Cooling air for a freezer's condenser enters through the front of the base. We need the cover that holds the dust filter there and that a user takes off by hand.

Datum: centre of the air opening in the 1.2 mm front panel. The opening is 326 mm wide and 250 mm high.
- Hold a foam mat of 401 x 287 x 10 mm, centred 7 mm above the datum, so that it comes away with the cover.
- Free area for air: at least 0.07 m².
- Panel slots, 20.6 x 1.8 mm, lie 136.4 mm below the datum and 140 mm to each side; they locate the lower edge.
- Two quarter-turn thumb screws, 139 mm above and 189 mm to each side. Their bushes snap into 12.2 mm holes. The T-head grips behind the panel, 12.4 mm from the cover's front face.
- Stay within 152 mm below and 170 mm above the datum.
- Wiped with ethanol. 2,000 a year.

A shallow tray of 1.2 mm DC01, 402 x 288 mm, does both jobs: its face guards the filter and its rim holds it. The rim is 11.2 mm deep, which leaves 10 mm inside for the mat and matches the thumb screws' 12.4 mm reach less the 1.2 mm panel. The mat is about 1.4 mm wider than the tray's inside, so it stays in by its own squeeze.

The mat lies flat against the panel, so only slots in front of the panel's opening pass air. Eight rows, 28 mm high at 31.5 mm pitch and centred on the datum, put 315.5 x 224 mm there, about 0.071 m². Eleven rows, 19.5 mm high at 24 mm pitch, with 4.5 mm bars would have about 0.078 m² of slots, but only about 0.064 m² in front of the opening: 0.006 m² short of the need. Three upright bars, 3.5 mm wide, split each row into four, so the thin webs between rows span 95 mm at most instead of 382 mm. The top slots stay 11 mm clear of the 12.2 mm screw holes.

Two tongues, 20 mm wide, reach 3.5 mm past the lower rim into the panel's slots. They carry the weight while the user turns the screws. The tray is laser-cut, bent and powder-coated.

CAD program (build123d, mm):

```python
"""Grille. The origin is the centre of its front face, 7 mm above the brief's datum; y points down and z back toward the panel."""

from build123d import *

UP = (0, 0, 1)
DOWN = (0, 0, -1)
RIGHT = (1, 0, 0)
FRONT = (0, -1, 0)
BACK = (0, 1, 0)
CUT = Mode.SUBTRACT


def at(x, y, z, way=UP):
    """A place whose z axis points the given way."""
    return Location(Plane((x, y, z), BACK if way[0] else RIGHT, way))


BASE_Y = 15
COVER_T = 1.2
FRONT_Y = BASE_Y - COVER_T
GRILLE_X, GRILLE_Z, GRILLE_W, GRILLE_H, GRILLE_D = -180, 239, 402, 288, 11.2
GRILLE_AT = at(GRILLE_X, FRONT_Y - GRILLE_D, GRILLE_Z, BACK)
SLOT_L, SLOT_H, SLOT_PITCH, BAR_PITCH, BAR, TONGUES = 382, 28, 31.5, 94, 3.5, (-140, 140)
THUMB_SCREWS = [GRILLE_AT * at(s * 189, -132, 0, DOWN) for s in (-1, 1)]


def block(x0, x1, y0, y1, z0, z1, mode=Mode.ADD):
    with Locations((x0, y0, z0)):
        Box(x1 - x0, y1 - y0, z1 - z0, align=Align.MIN, mode=mode)


def drill(own, places, d, reach=8):
    """Holes under fasteners that are placed in the product, in a piece that stands at own."""
    with Locations(*[own.inverse() * place for place in places]):
        Cylinder(d / 2, 2 * reach, mode=CUT)


def outline(corners):
    """A face from (x, y) or (x, y, corner radius)."""
    turning = sum(a[0] * b[1] - a[1] * b[0] for a, b in zip(corners, corners[1:] + corners[:1]))
    with BuildSketch() as s:
        Polygon(*[c[:2] for c in (corners if turning > 0 else corners[::-1])], align=None)
        for x, y, radius in (c for c in corners if len(c) == 3):
            fillet(s.vertices().sort_by_distance((x, y, 0))[0], radius)
    return s.face()


def strip(corners, t, length):
    """Bent sheet, long in z, through (x, y) or (x, y, inside radius); its thickness lies to the left."""
    path, inside = [Vector(c[:2]) for c in corners], [(*c, t)[2] for c in corners]
    lefts = [Vector(UP).cross((b - a).normalized()) for a, b in zip(path, path[1:])]
    near, far = [], []
    for point, radius, a, b in zip(path, inside, lefts[:1] + lefts, lefts + lefts[-1:]):
        radii = [(), ()] if a == b else [(radius + t,), (radius,)][:: 1 if a.cross(b).Z > 0 else -1]
        other = point + (a + b) * t / (1 + a.dot(b))
        near.append((point.X, point.Y, *radii[0]))
        far.append((other.X, other.Y, *radii[1]))
    with BuildPart() as p:
        extrude(outline(near + far[::-1]), length / 2, both=True)
    return p.part


def tray(width, height, t, walls):
    """Sheet on z = 0 with walls of these heights at +x, +y, -x and -y (0: none; negative: bent down), at a radius of t."""
    half = [width / 2, height / 2] * 2
    flat = [h - 2 * t * bool(wall) for h, wall in zip(half, walls)]
    wide = [h - (t + 0.1) * bool(wall) for h, wall in zip(half, walls)]
    with BuildPart() as p:
        block(-flat[2], flat[0], -flat[3], flat[1], 0, t)
        for k, wall in enumerate(walls):
            if wall:
                before, after = k - 1, (k + 1) % 4
                edge = half[k] - t * (wall < 0)
                bend = strip([(flat[k] - t, 0), (edge, 0), (edge, wall)], t, flat[before] + flat[after])
                with Locations(Rot(0, 0, 90 * k)):
                    add(at(0, (flat[after] - flat[before]) / 2, 0, FRONT) * bend)
                    if wall > 0:
                        block(edge - t, edge, -wide[before], wide[after], 2 * t, wall)
    return p.part


with BuildPart() as p:
    add(tray(GRILLE_W, GRILLE_H, COVER_T, [GRILLE_D] * 4))
    with BuildSketch():
        with Locations((0, 7)), GridLocations(0, SLOT_PITCH, 1, 8):  # centred on the panel's opening
            SlotOverall(SLOT_L, SLOT_H)
        with GridLocations(BAR_PITCH, 0, 3, 1):
            Rectangle(BAR, GRILLE_H, mode=CUT)
    extrude(amount=COVER_T, mode=CUT)
    for x in TONGUES:
        block(x - 10, x + 10, GRILLE_H / 2 - COVER_T, GRILLE_H / 2, GRILLE_D, GRILLE_D + 3.5)
    drill(GRILLE_AT, THUMB_SCREWS, 12.2, 3)

result = p.part
```
